A robot's welded steel stand has four upright posts of 80 × 8 mm square tube, 963 mm long, at the corners of a square. The gap between neighbouring posts is 447 mm. When the arm turns hard, it pushes the top of each face sideways with 950 N, either way. Unbraced posts give by about 0.09 mm, and the arm's length magnifies that; we want less than 0.03 mm. One piece per face must stiffen it. Use the posts' foot and the middle of the gap as datum. Stay inside the posts' 80 mm depth, as sheet cladding covers both the outside and the top, and keep 50 mm clear at each end of the posts for other welds. The stand is painted and stays dry indoors. Four per stand make 1,200 a year.

A diagonal carries the push along its length, where steel is stiffest. I use 50 × 50 × 4 mm S235 square tube, sawn at both ends to lie flat on the posts.

At 55° to the floor it is 447 / cos 55° = 779 mm long on its centre line. Measured along the post it takes up about 725 mm, so with its middle 492.5 mm above the posts' foot it leaves over 100 mm free at each end.

With its rounded corners the section is 695 mm². Its sideways stiffness is 210,000 × 695 / 779 × cos² 55° = 62 kN/mm, so 950 N moves the top by about 0.015 mm, or about 0.02 mm with the posts' bending beyond its ends. The stress is only 950 / cos 55° / 695 = 2.4 MPa; stiffness decides the size here.

Welding both ends would seal the tube, so a 5 mm hole in one wall lets the hot air out.

The model, in FreeCAD:

```python
"""Brace. The origin is the tube's middle, which sits 492.5 mm above the posts' foot in the middle of the gap; z runs along the tube, at 55 degrees to the floor."""

import FreeCAD as App
import Part
from FreeCAD import Vector

PEDESTAL_WIDTH, PEDESTAL_HEIGHT = 610, 1015


def centred_box(length, width, height):
    return Part.makeBox(length, width, height, Vector(-length / 2, -width / 2, -height / 2))


def rounded_bar(size, radius, length):
    """A square bar along z, with its long edges rounded."""
    bar = centred_box(size, size, length)
    return bar.makeFillet(radius, [e for e in bar.Edges if e.BoundBox.ZLength > length / 2])


SHEET = 1.5
FRAME = PEDESTAL_WIDTH - 2 * SHEET
FLOOR_PLATE = 15
TOP_PLATE = 25
POST = 80
BRACE = 50
BRACE_WALL = 4
BRACE_ANGLE = 55
POST_PLATE = 12
POST_LENGTH = PEDESTAL_HEIGHT - FLOOR_PLATE - POST_PLATE - TOP_PLATE

brace = rounded_bar(BRACE, 2 * BRACE_WALL, POST_LENGTH)
brace = brace.cut(rounded_bar(BRACE - 2 * BRACE_WALL, BRACE_WALL, POST_LENGTH))

gap = centred_box(2 * POST_LENGTH, POST, FRAME - 2 * POST)
brace = brace.common(gap.rotated(Vector(0, 0, 0), Vector(0, 1, 0), BRACE_ANGLE))

vent = Part.makeCylinder(5 / 2, BRACE_WALL + 2, Vector(0, BRACE / 2 + 1, 0), Vector(0, -1, 0))
brace = brace.cut(vent)

result = brace
Part.show(result)
```
